Half of the white housing round a robot arm's turning base, on the +z side.

Datum: shoulder axis, y up, x forward, z = 0 at the seam. The counter lies at y = −150.

- Steel carrier face at z = 66, with M4 threads at (−62, −68) and (62, −68).
- The fixed plate's top is at y = −145; a fixed kerb of radius 97 mm stands 5 mm above it.
- The upper arm's round barrel turns on the shoulder axis: radius 66.5 mm at z = 71, and smaller further out.
- The arm swings between 15° and 83° above horizontal and needs an opening.
- The neighbouring torso begins 126 mm from the vertical axis.
- The second half closes the seam. Its five catches, three at the rear and two at the front, hook behind a ledge inside this half, 2 mm from the seam.
- Splashes and daily wiping; no working load.
- 60 a year.

The shell must wrap a swinging arm closely and still come off for service. Sintered PA12 allows the curved skin, bosses and laps in one piece; the wall is 2.5 mm.

The skirt is 204 mm across and ends 2 mm above the plate. It hangs outside the kerb and overlaps it by 3 mm, so water has no straight way in.

Above, a mouth cut across the top frees the arm. It is scooped at the front for 15° and leaves a lip at the rear, beyond the arm's 83°. At the side, a cone-shaped dish leads to an opening of radius 68.3 mm, about 2 mm clear of the barrel. The opening's edge is kept as a land of 2 mm, because a feather edge would not sinter.

Two recessed M4 screws hold it. One hole is close; the other is a slot along x that takes up sintering error over their 124 mm. A 3 mm tongue enters the other half at front and rear; its root stands 0.8 mm proud inside, as the ledge for the catches.

The part in build123d (millimetres):

```python
"""Turret shell b."""

import functools
import math
from bisect import bisect
from itertools import accumulate
from build123d import *

def polar(radius, angle, about=(0, 0)):
    return (about[0] + radius * math.cos(math.radians(angle)), about[1] + radius * math.sin(math.radians(angle)))


SHOULDER_HEIGHT = 150
WALL = 2.5
SEAM = 0.1  # each half shell stops this short of the middle, for its paint
TURRET_ROWS = [
    (7, -102, 102, 0, 102, 2, 2),
    (35, -98, 102, 0, 101, 2, 2),
    (65, -97, 102, 0, 99, 2, 2),
    (100, -102, 103, 0, 95, 2.1, 2.2),
    (140, -107, 103, 0, 90, 2.3, 2.5),
    (170, -105, 100, 0, 86, 2.5, 2.8),
    (197, -96, 94, 0, 80, 2.7, 2.8),
    (220, -83, 86, 0, 72, 2.8, 2.8),
]
TURRET_MOUTH = [(-101, 88, 1), (-57, 19, 2), (56, 12, 2), (78, 10, -6), (118, -33, 1), (118, 88, 1)]  # about the shoulder
TURRET_DISH = ((68, 74), (85, 104))  # radius and side distance of the cone round the barrel
SCOOP_EDGE, SCOOP_SPAN = [(0, -12.5), (20, -11), (40, -4.5), (55, 6), (66, 18)], (73, 123)  # a land on the scoop's inner edge: side distance and height; from and to
DISH_LAND = 1.5  # from the wall's inner face to the dish's narrow end
TURRET_SCREWS = {(-62, -68): 8, (62, -68): 10}  # place and length of each recessed M4 screw
TORSO_WALL = 3
TORSO_SEAM = 0.25  # each half of the torso stops this short of its middle
DISH_BLEND = 6
POCKET_D, POCKET_ROUND, BOSS_D = {3: 7, 4: 9}, 2, 13
CLOSE, SHELL_GIVE = {3: 3.2, 4: 4.3}, 0.6
SHELL_GRIP = {3: 3.2, 4: 4.5}  # how far a shell's screw reaches into the frame
CARRIER_FACE = 66
LAP, LAP_PLAY, LAP_END, LAP_LEDGE = 3, 0.2, 1, (0.8, 2)  # depth, play across and at its ends; how far the tongue stands proud inside, and its root's length
SEAMS = {  # plane, side of the half that is drawn, how far short of the plane it stops, wall, ends of each lap going anticlockwise, places of the catches
    "turret": (Plane.XY, -1, SEAM, WALL, [((-90, 60), (-102, -137)), ((103, -140), (104, -18))], [(-96, 48), (-105, -30), (-100, -124), (103, -124), (104, -30)]),
    "upper": (Plane.XY, 1, SEAM, WALL, [((347, -5), (-55, 81)), ((-6, -81), (202, -29))], [(345, 12), (260, 86), (145, 79), (-44, 87), (8, -80)]),
    "forearm": (Plane.XY, 1, SEAM, WALL, [((319, 68), (-57, 71)), ((72, -3), (287, -49))], [(30, 91), (170, 73), (280, 58), (275, -44)]),
    "chest": (Plane.XZ, -1, TORSO_SEAM, TORSO_WALL, [((-107, 419), (-133, 214)), ((-50, 242), (117, 508))], []),
    "foot": (Plane.XZ, -1, TORSO_SEAM, TORSO_WALL, [((-131, 196), (-102, 22)), ((79, 9), (-48, 224))], []),
    "head": (Plane.XZ, -1, SEAM, WALL, [((31, 534), (-89, 632)), ((-89, 557), (-2, 524))], []),
}


def around(circles, plane=Plane.XY):
    """The outline that runs anticlockwise round circles (x, y, r) and along their tangents; a negative r is a hollow."""
    spans = []
    for (xa, ya, ra), (xb, yb, rb) in zip(circles, circles[1:] + circles[:1]):
        side = math.degrees(math.atan2(yb - ya, xb - xa) - math.acos((ra - rb) / math.hypot(xb - xa, yb - ya)))
        spans.append((polar(ra, side, (xa, ya)), polar(rb, side, (xb, yb))))
    with BuildSketch(plane) as outline:
        with BuildLine():
            for (start, end), (onward, _) in zip(spans, spans[1:] + spans[:1]):
                TangentArc(end, onward, tangent=Line(start, end) % 1)
        make_face()
    return outline.sketch


def polygon(points, plane=Plane.XY):
    if sum(a[0] * b[1] - a[1] * b[0] for a, b in zip(points, points[1:] + points[:1])) < 0:
        points = points[::-1]
    with BuildSketch(plane) as outline:
        Polygon(*points, align=None)
    return outline.sketch


def turn(profile, mode=Mode.ADD):
    """Revolves a profile of (radius, z) about Z."""
    revolve(polygon(profile, Plane.XZ), Axis.Z, mode=mode)


def rounds(points, diameter, z0, z1, mode=Mode.ADD, plane=Plane.XY):
    with Locations(plane.offset((z0 + z1) / 2)), Locations(*points):
        Cylinder(diameter / 2, abs(z1 - z0), mode=mode)


def holes(points, diameter, z0, z1, plane=Plane.XY):
    rounds(points, diameter, z0, z1, Mode.SUBTRACT, plane)


def even(rows, count):
    """Rows at even steps on smooth curves through the given ones."""
    run = [0, *accumulate(math.hypot(b[0] - a[0], max(abs(b[k] - a[k]) for k in (1, 2, 4))) for a, b in zip(rows, rows[1:]))]
    curves = [Edge.make_spline([Vector(s, v) for s, v in zip(run, column)], parameters=run).geom_adaptor() for column in zip(*rows)]
    return [[curve.Value(run[-1] * k / (count - 1)).Y() for curve in curves] for k in range(count)]


def section(x, y0, y1, crown, half, n0, n1, lean=0, steps=8):
    """Points of half a section across X: from edge y0 over the crown to edge y1."""
    quarters = []
    for edge, n in ((y0, n0), (y1, n1)):
        rays = [polar(1, k / 2) for k in range(181)]
        fine = [Vector(lean * (edge - crown) * c, (edge - crown) * c, half * s) / (c**n + s**n) ** (1 / n) for c, s in rays]
        run = [0, *accumulate((b - a).length for a, b in zip(fine, fine[1:]))]
        spots = [(min(bisect(run, s := run[-1] * k / steps), 180) - 1, s) for k in range(steps + 1)]
        quarters.append([Vector(x, crown) + fine[i] + (fine[i + 1] - fine[i]) * ((s - run[i]) / (run[i + 1] - run[i])) for i, s in spots])
    return quarters[0] + quarters[1][-2::-1]


@functools.cache
def net(rows, count):
    return [section(*row) for row in even(rows, count)]


def body(rows, wall=0, at=Plane.XY, count=30):
    """The +Z half of a smooth body and a little more, lofted through the rows; with a wall, the room inside it."""
    grid, rims = net(tuple(rows), count), []
    for i, row in enumerate(grid):
        before, after, points = grid[max(i - 1, 0)], grid[min(i + 1, count - 1)], []
        for j, point in enumerate(row):
            across = row[j + 1] - row[j - 1] if 0 < j < len(row) - 1 else Vector(0, 0, -1 if j else 1)
            points.append(point - (after[j] - before[j]).cross(across).normalized() * wall)
        if i in (0, count - 1):  # a narrow end is closed by the wall, a wide one stays open
            closed = (row[-1] - row[0]).length < 20
            points = [Vector(row[0].X + (-wall if i else wall) * closed, p.Y, p.Z) for p in points]
        beyond = [Vector(p.X, p.Y, -p.Z) for p in points]
        points = beyond[3:0:-1] + points + beyond[-2:-5:-1]
        arch, keel = Edge.make_spline(points, parameters=list(range(len(points)))), beyond[len(row) // 2]
        rims.append(at * Wire([arch, Edge.make_line(points[-1], keel), Edge.make_line(keel, points[0])]))
    return Solid.make_loft(rims)


def bosses(screws, face, plane=Plane.XY):
    """Takes the screw bosses out of a shell's room, from the frame's face outward."""
    holes(screws, BOSS_D, face, math.copysign(130, face), plane)


def pockets(shell, screws, face, plane=Plane.XY, size=4, more=0):
    """A hole or slot, and a pocket with a rounded mouth, for each screw."""
    way, (datum, *others) = math.copysign(1, face), screws
    wider = {spot: 0 if spot == datum else more for spot in screws}
    for spot, length in screws.items():
        holes([spot], POCKET_D[size] + 2 * wider[spot], face + way * (length - SHELL_GRIP[size]), way * 130, plane)
    with BuildSketch(plane.offset(face)) as openings:
        with Locations(datum):
            Circle(CLOSE[size] / 2)
        for x, y in others:
            with Locations((x, y)):
                SlotCenterToCenter(2 * SHELL_GIVE + more, CLOSE[size] + more, rotation=math.degrees(math.atan2(y - datum[1], x - datum[0])))
    extrude(openings.sketch, way * 130, mode=Mode.SUBTRACT)
    for spot in screws:
        axis, pocket = Axis(plane.from_local_coords(spot), plane.z_dir * way), POCKET_D[size] + 2 * wider[spot]
        wall = next(f for f in shell.faces().filter_by(GeomType.CYLINDER) if f.radius == pocket / 2 and (f.center() - axis.position).cross(axis.direction).length < pocket)
        floor = wall.edges().filter_by(GeomType.CIRCLE).sort_by(axis)[0]
        fillet([e for e in wall.edges() if e.geom_type != GeomType.LINE and not e.is_same(floor)], POCKET_ROUND - wider[spot])


@functools.cache
def seam_rims(half, seam):
    """Points a millimetre apart, anticlockwise round each face that a half turns to its mate."""
    (plane, _, short, *_), rims = SEAMS[seam], []
    for face in plane.to_local_coords(half).faces().filter_by(Plane.XY).filter_by_position(Axis.Z, -2 * short, 2 * short):
        outline = face.outer_wire()
        steps = round(outline.length)
        rim = [Vector(p.X, p.Y) for p in outline.positions([k / steps for k in range(steps)])]
        rims.append(rim if sum(a.cross(b).Z for a, b in zip(rim, rim[1:] + rim[:1])) > 0 else rim[::-1])
    return rims


def seam_edge(half, seam, *ends):
    """Each point of the skin's edge from one end to the other, with the way inward."""
    rim = min(seam_rims(half, seam), key=lambda points: min((p - ends[0]).length for p in points))
    first, final = (min(range(len(rim)), key=lambda k: (rim[k] - end).length) for end in ends)
    steps = range(first - len(rim), first + (final - first) % len(rim) + 1 - len(rim))
    return [(rim[k], Vector(0, 0, 1).cross(rim[k + 1] - rim[(k - 1) % len(rim)]).normalized()) for k in steps]


def seam_strip(edge, depths, plane):
    """A strip along the seam, between two depths under the skin."""
    with BuildSketch(plane) as strip:
        with BuildLine():
            near, far = ([place + inward * depth for place, inward in edge[:-2:4] + edge[-1:]] for depth in depths)
            Spline(near)
            Line(near[-1], far[-1])
            Spline(far[::-1])
            Line(far[0], near[0])
        make_face()
    return strip.sketch


def tongued(half, seam):
    (plane, way, _, wall, laps, _), (proud, root) = SEAMS[seam], LAP_LEDGE
    with BuildPart() as shell:
        add(half)
        for ends in laps:
            edge = seam_edge(half, seam, *ends)[LAP_END:-LAP_END]
            extrude(seam_strip(edge, (wall / 2 + LAP_PLAY, wall + proud), plane.offset(way * root)), LAP + root, dir=plane.z_dir * -way)
    return shell.part


@functools.cache
def turret_half():
    """About the shoulder, with Y up."""
    rising = Plane(origin=(0, -SHOULDER_HEIGHT, 0), x_dir=(0, 1, 0), z_dir=(0, 0, -1))
    (r0, z0), (r1, z1) = TURRET_DISH
    with BuildPart() as shell:
        add(body(TURRET_ROWS, at=rising))
        split(bisect_by=Plane.XY.offset(-SEAM), keep=Keep.BOTTOM)
        dish = polygon([(0, -z0), (r0, -z0), (r1, -z1), (0, -z1)], Plane.YZ)
        revolve(dish, Axis.Z, mode=Mode.SUBTRACT)
        fillet(shell.faces().filter_by(GeomType.BSPLINE).sort_by(SortBy.AREA)[-1].inner_wires()[0].edges(), DISH_BLEND)
        with BuildPart(mode=Mode.SUBTRACT):
            add(body(TURRET_ROWS, WALL, rising))
            turn([(0, DISH_LAND - z0), (r0 + 1.5 * WALL, DISH_LAND - z0), (r0 + 1.5 * WALL, -z0), (r1 + 1.5 * WALL, -z1), (0, -z1)], Mode.SUBTRACT)
            bosses(TURRET_SCREWS, -CARRIER_FACE)
        turn([(0, 12 - z0), (r0 + 5, 12 - z0), (r0 + 0.3, 2 - z0), (r0 + 0.3, -z1), (0, -z1)], Mode.SUBTRACT)
        extrude(around(TURRET_MOUTH), -120, mode=Mode.SUBTRACT)
        with BuildSketch(Plane(origin=(SCOOP_SPAN[0], 0, 0), x_dir=(0, 0, -1), z_dir=(1, 0, 0))):
            with BuildLine():
                Spline(*SCOOP_EDGE)
                Polyline(SCOOP_EDGE[-1], (0, SCOOP_EDGE[-1][1]), SCOOP_EDGE[0])
            make_face()
        extrude(amount=SCOOP_SPAN[1] - SCOOP_SPAN[0], mode=Mode.SUBTRACT)
        pockets(shell, TURRET_SCREWS, -CARRIER_FACE)
    return shell.part


result = mirror(tongued(turret_half(), 'turret'), Plane.XY)
```
